Six posts hold the hot and cold plates of a small hot-air engine apart and take the pull of the screws that clamp its chamber. Design the post.

- Distance between the plates: 20 mm, equal on all six, since it sets the squeeze of the chamber's seals.
- At each end an M2 × 5 screw comes through a plate 1 mm thick.
- The posts stand on an 83 mm circle around a loose ring of 78 mm outside diameter. They must not touch it when it is centred, but must stop it from shifting by more than 1.5 mm.
- The air pushes the plates apart with 23 N in all.
- The plates differ by 50 K. Each post may pass 2 W at most.
- The posts are in full view.
- 120,000 a year.

With 240,000 M2 threads to cut each year, I choose free-cutting brass, turned from bar, drilled and tapped at both ends. Stainless would pass about a seventh of the heat but is much slower to tap.

The post is 3.2 mm thick. That leaves 0.6 mm of wall around the thread and 0.9 mm to the centred ring, which can then shift by about 1 mm.

The screws enter by 4 mm. The thread is 4.8 mm deep and the drilled hole 5.6, so a screw never bottoms before it clamps.

Between the threaded ends, the post narrows to 2.7 mm. It then passes about 115 W/mK × 5.7 mm² / 20 mm × 50 K = 1.6 W, roughly a tenth less than a plain post. The air's pull is under 4 N per post, below 1 MPa.

The model, in OpenSCAD:

```openscad
// Standoff.

$fn = 96;

PITCH = [[2, 0.4], [3, 0.5], [4, 0.7]];
RIM_SCREW = 2;
DRILL_POINT = 118;
POST_D = 3.2;
POST_H = 20;
POST_END = 5;
POST_WAIST = 2.7;
POST_TAPPED = 4.8;
POST_DRILLED = 5.6;

eps = 0.01;

function point_length(d) = d / 2 / tan(DRILL_POINT / 2);

// A blind tapped hole that rises from z = 0.
module tapped_hole(thread, tapped, drilled) {
    core = thread - lookup(thread, PITCH);
    rotate_extrude()
        polygon([
            [0, -eps],
            [thread / 2, -eps],
            [thread / 2, tapped],
            [core / 2, tapped],
            [core / 2, drilled],
            [0, drilled + point_length(core)],
        ]);
}

module post() {
    r = POST_D / 2;
    // The waist is an arc, given by its half chord and its depth.
    half = POST_H / 2 - POST_END;
    depth = r - POST_WAIST / 2;
    waist_r = (half * half + depth * depth) / (2 * depth);
    sweep = asin(half / waist_r);
    steps = 24;

    rotate_extrude()
        polygon([
            [0, 0],
            [r, 0],
            for (i = [0 : steps])
                let (a = sweep * (2 * i / steps - 1))
                [POST_WAIST / 2 + waist_r * (1 - cos(a)), POST_H / 2 + waist_r * sin(a)],
            [r, POST_H],
            [0, POST_H],
        ]);
}

difference() {
    post();
    tapped_hole(RIM_SCREW, POST_TAPPED, POST_DRILLED);
    translate([0, 0, POST_H])
        rotate([180, 0, 0])
            tapped_hole(RIM_SCREW, POST_TAPPED, POST_DRILLED);
}
```
